- Cross member of a locker frame on a delivery robot, used at the bottom and the top of both end frames.
- Datum: middle of the bar. Solid square uprights, 30 mm wide, have their inner faces at ±235 mm.
- Bottom bars rest on two lengthwise members centred at ±200 mm. Floor bearers, 30 mm square, meet their inner side at ±145 mm.
- Top bars carry brackets of a few kilograms on their outer side, by two M5 screws at ±60 mm and half height. Nothing can be held behind those screws.
- Load: 30 kg of goods with threefold bumps, at worst all at one end of the bay, which is 441 N from each bearer.
- The frame sits high on the robot, so mass counts. Outdoors, under covers.
- 200 a year, preferably all alike.

Square tube of 30 x 30 x 3 mm matches the uprights and bearers, so every joint is a square cut and a short weld. I saw it to 470 mm, the distance between the uprights.

In 6061 it weighs about 0.4 kg. Each bearer acts 55 mm from the member below: 441 N x 55 mm = 24 Nm, which is 9 MPa in this section. That leaves plenty even where welding has softened the metal.

The wall is too thin for a good M5 thread, and no nut can be held inside. Two 7 mm holes at ±60 mm in one wall therefore take blind rivet nuts. Only the top bars use them, but drilling all four alike keeps one part and one saw-and-drill setting.

The part in FreeCAD (millimetres):

```python
"""Hoop bar."""

import FreeCAD as App
import Part
from FreeCAD import Vector

RIVET_HOLE = {5: 7}
BAR = 30
BAR_WALL = 3
POST_X = 250
ALONG_X = App.Placement(Vector(), App.Rotation(Vector(1, 1, 1), 120))  # sketch in y and z, depth is x
FROM_FRONT = App.Placement(Vector(), App.Rotation(Vector(1, 0, 0), 90))  # sketch in x and z, depth is -y


def rods(d, low, high, spots=((0, 0),), plane=App.Placement()):
    """Round bars square to a plane, between two depths."""
    return [Part.makeCylinder(d / 2, high - low, Vector(*s, low)).transformed(plane.toMatrix()) for s in spots]


def corners(w, h, at=(0, 0)):
    return list(dict.fromkeys((at[0] + i * w / 2, at[1] + j * h / 2) for i in (-1, 1) for j in (-1, 1)))


def box_tube(side, wall, low, high, plane=App.Placement()):
    tube = Part.makeBox(side, side, high - low, Vector(-side / 2, -side / 2, low))
    long_edges = [e for e in tube.Edges if abs(e.Vertexes[0].Z - e.Vertexes[1].Z) > 0.001]
    tube = tube.makeFillet(wall, long_edges)
    bore = side - 2 * wall
    tube = tube.cut(Part.makeBox(bore, bore, high - low, Vector(-bore / 2, -bore / 2, low)))
    return tube.transformed(plane.toMatrix())


MAST_SCREWS = corners(120, 0, (0, 915))

bar = box_tube(BAR, BAR_WALL, BAR / 2 - POST_X, POST_X - BAR / 2, ALONG_X)
bar = bar.cut(rods(RIVET_HOLE[5], 0, 20, [(x, 0) for x, _ in MAST_SCREWS], FROM_FRONT))

result = bar
Part.show(result)
```
